A cover protects the encoder on the back of a motor to IP67 and carries its signal connector. The datum is the motor's flat rear face, which has an O-ring groove between diameters 70 and 74 and four M3 threads on an 84 circle. The encoder and its wiring need a room 64 across and 34 deep. The connector sits on a 1 mm gasket facing sideways, midway between two of these threads, its middle 23.5 from the datum; its flange is 22 square, with four M3 screws 16 apart, and its body, 12 across, reaches inside. The gasket's seat may lie at most 46 from the axis, and the cover may stand 45 from the rear face. Air inside reaches about 105 °C. The yearly number is 20,000.

Water can enter at the mouth, round the connector and through screw holes, so each gets its own answer. The mouth is milled flat, and a foot 76 mm across covers the O-ring's groove on both sides. The four M3 screws stand in ears outside the O-ring, so their holes need no seal.

The connector's seat is a milled pad 24 mm wide, 41.5 mm from the axis. Its M3 holes are blind, with more than 1 mm of metal left under them, and its 13 mm hole passes the connector's body.

A380, die cast, makes can, foot and pad in one piece; a slide forms the sideways hole. The walls are about 3 mm and the can has 1 degree of draft outside. The can is 74 mm across and 38 long. Its room is 68 across at the mouth, 66 at the bottom and 35 deep, enough for the encoder and its wires.

The part in FreeCAD (millimetres):

```python
"""Encoder cover."""

import math
import FreeCAD as App
import Part
from FreeCAD import Vector

STOCK = 0.5  # on cast faces that are machined
DRAFT = 1  # outside faces of die castings
PITCH = {3: 0.5, 4: 0.7, 5: 0.8}
CLEARANCE = {3: 3.4, 4: 4.5, 5: 5.5}
POINT_ANGLE = 140  # of the drills
RUN_OUT = 2.5  # pitches of drilled hole under a thread
DIAGONAL = 45
FRAME_DEPTH = 21
FRAME_L = 49
REAR_DEPTH = FRAME_DEPTH + FRAME_L
REAR_L = 38.5  # length of the motor's rear bracket, up to the flat rear face
PAD_THREAD = 6
ENCODER_DEPTH = REAR_DEPTH + REAR_L
OVERALL = 146.5
CAN_D, CAN_WALL, CAN_FOOT_D, CAN_FOOT_T, CAN_CIRCLE, CAN_EAR_R = 74, 3, 76, 3, 84, 5
PAD_W, PAD_TOP = 24, 41.5
SIGNAL_DEPTH = 132
SIGNAL_HOLES = 16
SIGNAL_HOLE_D = 13
CAN_L = OVERALL - ENCODER_DEPTH
ORIGIN, X_AXIS, Z_AXIS = Vector(0, 0, 0), Vector(1, 0, 0), Vector(0, 0, 1)


def tan(degrees):
    return math.tan(math.radians(degrees))


def polar(radius, angle):
    return radius * math.cos(math.radians(angle)), radius * math.sin(math.radians(angle))


def bolt_circle(diameter, count, start):
    return [polar(diameter / 2, start + k * 360 / count) for k in range(count)]


def square_of(side):
    return [(x * side / 2, y * side / 2) for x, y in ((1, 1), (-1, 1), (-1, -1), (1, -1))]


def line(a, b):
    return Part.LineSegment(a, b).toShape()


def arc(a, b, c):
    return Part.Arc(a, b, c).toShape()


def section(points):
    """A half section to revolve about z, from corners (r, z) or (r, z, fillet)."""
    corners = [Vector(p[0], 0, p[1]) for p in points]
    arcs = []
    for k, p in enumerate(points):
        corner = corners[k]
        if len(p) == 2:
            arcs.append((corner, None, corner))
            continue
        radius = p[2]
        u = (corners[k - 1] - corner).normalize()
        v = (corners[(k + 1) % len(corners)] - corner).normalize()
        half = u.getAngle(v) / 2
        reach = radius / math.tan(half)
        middle = corner + (u + v).normalize() * (radius / math.sin(half) - radius)
        arcs.append((corner + u * reach, middle, corner + v * reach))
    edges = []
    for k, (start, middle, end) in enumerate(arcs):
        if middle is not None:
            edges.append(arc(start, middle, end))
        edges.append(line(end, arcs[(k + 1) % len(arcs)][0]))
    return Part.Face(Part.Wire(edges))


def blind_hole(diameter, depth, drill, drilled):
    """A tapped or reamed hole down from z = 0, with the drilled hole under it."""
    r, core = diameter / 2, drill / 2
    half = section([(0, 0), (r, 0), (r, -depth), (core, -depth), (core, -drilled), (0, -drilled - core / tan(POINT_ANGLE / 2))])
    return half.revolve(ORIGIN, Z_AXIS, 360)


def tapped_hole(size, depth):
    return blind_hole(size, depth, size - PITCH[size], depth + RUN_OUT * PITCH[size])


def core_pin(diameter, depth, draft=2):
    """A cored hole down from z = 0."""
    return Part.makeCone(diameter / 2 - depth * tan(draft), diameter / 2, depth, Vector(0, 0, -depth))


CAN_HOLES = bolt_circle(CAN_CIRCLE, 4, DIAGONAL)
SIGNAL_Z = SIGNAL_DEPTH - ENCODER_DEPTH
PAD_CAST = PAD_TOP + STOCK + CAN_L * tan(DRAFT)


def can_foot_outline(z, inset):
    """A round foot with four ears, drawn in by inset."""
    radius, ear, blend = CAN_FOOT_D / 2 - inset, CAN_EAR_R - inset, 3 + inset
    centre = CAN_CIRCLE / 2
    side = ear + blend
    along = math.sqrt((radius + blend) ** 2 - side ** 2)  # centre of the blend, along the ear
    beta = math.degrees(math.atan2(side, along))
    mx, my = polar(blend, 135 - beta / 2)
    edges = []
    for k in range(4):
        angle = DIAGONAL + k * 90
        c, s = polar(1, angle)

        def at(x, y):
            return Vector(x * c - y * s, x * s + y * c, z)

        start = Vector(*polar(radius, angle - beta), z)
        end = Vector(*polar(radius, angle + beta), z)
        edges += [
            arc(start, at(along + mx, -side + my), at(along, -ear)),
            line(at(along, -ear), at(centre, -ear)),
            arc(at(centre, -ear), at(centre + ear, 0), at(centre, ear)),
            line(at(centre, ear), at(along, ear)),
            arc(at(along, ear), at(along + mx, side - my), end),
            arc(end, Vector(*polar(radius, angle + 45), z), Vector(*polar(radius, angle + 90 - beta), z)),
        ]
    return Part.Wire(edges)


def pad_outline(z, inset):
    """A rounded rectangle from the can's axis to the pad's face, drawn in by inset."""
    corner = 1.5
    x, low, high = PAD_W / 2 - corner, corner, PAD_CAST - corner
    arcs = []
    for k, (cx, cy) in enumerate(((x, high), (-x, high), (-x, low), (x, low))):
        arcs.append([Vector(cx, cy, z) + Vector(*polar(corner - inset, k * 90 + a), 0) for a in (0, 45, 90)])
    edges = []
    for k, points in enumerate(arcs):
        edges += [arc(*points), line(points[2], arcs[(k + 1) % 4][0])]
    return Part.Wire(edges)


def can_room():
    inside = CAN_D / 2 - CAN_WALL
    half = section([(0, -STOCK), (inside, -STOCK), (inside - 1, CAN_L - CAN_WALL, 1.5), (0, CAN_L - CAN_WALL)])
    return half.revolve(ORIGIN, Z_AXIS, 360)


def pad_slide():
    """The pin that cores the receptacle's hole."""
    place = App.Placement(Vector(0, PAD_CAST + 1, SIGNAL_Z), App.Rotation(X_AXIS, -90))
    pin = core_pin(SIGNAL_HOLE_D - STOCK, PAD_CAST + 1 - CAN_D / 2 + 2 * CAN_WALL)
    return pin.transformed(place.toMatrix())


def encoder_cover_casting():
    """Parted at its mouth."""
    foot = Part.makeLoft([
        can_foot_outline(-STOCK, 0),
        can_foot_outline(CAN_FOOT_T, (CAN_FOOT_T + STOCK) * tan(2 * DRAFT)),
    ], True, True)
    half = section([(0, 0), (CAN_D / 2, 0), (CAN_D / 2 - CAN_L * tan(DRAFT), CAN_L, 3), (0, CAN_L)])
    # the can's seam lies inside the pad
    can = half.revolve(ORIGIN, Z_AXIS, 360).rotated(ORIGIN, Z_AXIS, 90)
    block = Part.makeLoft([
        pad_outline(-STOCK, 0),
        pad_outline(CAN_L, (CAN_L + STOCK) * tan(DRAFT)),
    ], True, True)
    casting = foot.fuse(can).fuse(block).removeSplitter()
    # where the pad's sides meet the can
    corners = [e for e in casting.Edges if e.BoundBox.ZLength > CAN_L / 2 and 0 < e.CenterOfMass.y < CAN_D / 2]
    casting = casting.makeFillet(0.8, corners)
    return casting.cut(can_room()).cut(pad_slide())


pad = App.Placement(Vector(0, PAD_TOP, SIGNAL_Z), App.Rotation(X_AXIS, -90))
machined = Part.makeBox(4 * PAD_TOP, 3 * PAD_TOP, CAN_L + 10, Vector(-2 * PAD_TOP, -2 * PAD_TOP, 0))
cover = encoder_cover_casting().common(machined)
for x, y in CAN_HOLES:
    cover = cover.cut(Part.makeCylinder(CLEARANCE[3] / 2, CAN_FOOT_T + 2, Vector(x, y, -1)))
signal_hole = Part.makeCylinder(SIGNAL_HOLE_D / 2, PAD_TOP / 2, Vector(0, 0, -PAD_TOP / 2))
cover = cover.cut(signal_hole.transformed(pad.toMatrix()))
for x, y in square_of(SIGNAL_HOLES):
    hole = tapped_hole(3, PAD_THREAD).translated(Vector(x, y, 0))
    cover = cover.cut(hole.transformed(pad.toMatrix()))

result = cover
Part.show(result)
```
